The wire feeder on our welding robot has an open side where the drive rolls sit, and it needs a removable cover. Shops open it to thread wire, so keep that quick.

Measure from the elbow axis: x forward, y left, z up, in mm. The feeder's body spans x -196 to 10, y -76 to 26 and z 112 to 224. Its open side faces -y and has an 8 mm rim at y = -76. The top wall is 8 mm thick and can be tapped. Two knobs, 22 mm across, stand on the top at x -152 and -14, y 0. Wire enters at the rear and leaves at the front, both at y 0, z 200, through fittings up to 26 mm across. Hoses and leads plug in from below.

Expect spatter, dust and a hand pushing with 300 N. Volume is 400 a year.

A shallow hood that slips over the open side needs only one large face and three flaps. I make it from 1.5 mm DC01 sheet, laser-cut, bent and powder-coated.

The front and rear flaps pass the feeder's body with 0.5 mm to spare at each end, and the top flap rests on the body. The bottom stays open for the hoses and leads; there the face hangs 4 mm below the body as a drip edge.

The flaps reach back to y = -20. That stops 9 mm short of the knobs and clears the wire fittings. The top flap is 2 mm shorter than the face at each end, which keeps the bends apart at the corners.

The face stands 1.5 mm off the feeder's rim, so a hard push soon bears on the rim and not only on the bends. Two M5 screws through the top flap hold the hood, within easy reach from above.

CAD program (CadQuery, mm):

```python
"""Feeder cover, lying on its face: x is the brief's x, y is its -z, and z = 0 is the face's outer side, at its y = -79."""

import cadquery as cq

CLEARANCE = {3: 3.4, 4: 4.5, 5: 5.5, 6: 6.6, 8: 9, 10: 11, 12: 13.5, 16: 18}

FEEDER_X = (-196, 10)
FEEDER_Y = (-76, 26)
FEEDER_Z = (112, 224)
HOOD_T = 1.5
HOOD_SCREWS = [(-170, -40), (-16, -40)]

# The flat of the face, between its bends; the inside radius is one thickness.
x0, x1 = FEEDER_X[0] + 1, FEEDER_X[1] - 1
y0, y1 = -(FEEDER_Z[1] - HOOD_T), -(FEEDER_Z[0] - 4)
bend = 2 * HOOD_T
top = bend + 56

# Face and side flaps
cover = (
    cq.Workplane("XZ", origin=(0, y1, 0))
    .moveTo(x0 - bend, top)
    .lineTo(x0 - bend, bend)
    .tangentArcPoint((x0, 0), relative=False)
    .lineTo(x1, 0)
    .tangentArcPoint((x1 + bend, bend), relative=False)
    .lineTo(x1 + bend, top)
    .lineTo(x1 + HOOD_T, top)
    .lineTo(x1 + HOOD_T, bend)
    .tangentArcPoint((x1, HOOD_T), relative=False)
    .lineTo(x0, HOOD_T)
    .tangentArcPoint((x0 - HOOD_T, bend), relative=False)
    .lineTo(x0 - HOOD_T, top)
    .close()
    .extrude(y1 - y0)
)

# Screwed flap, 2 mm short of the face at either end, rooted 1 mm into the face
screwed_flap = (
    cq.Workplane("YZ", origin=(x0 + 2, 0, 0))
    .moveTo(y0 - bend, top)
    .lineTo(y0 - bend, bend)
    .tangentArcPoint((y0, 0), relative=False)
    .lineTo(y0 + 1, 0)
    .lineTo(y0 + 1, HOOD_T)
    .lineTo(y0, HOOD_T)
    .tangentArcPoint((y0 - HOOD_T, bend), relative=False)
    .lineTo(y0 - HOOD_T, top)
    .close()
    .extrude(x1 - x0 - 4)
)

# M5 clearance holes
screw_holes = (
    cq.Workplane("XZ", origin=(0, y0, 0))
    .pushPoints([(x, bend + y - FEEDER_Y[0]) for x, y in HOOD_SCREWS])
    .circle(CLEARANCE[5] / 2)
    .extrude(bend + 1)
)

result = cover.union(screwed_flap).cut(screw_holes)
```
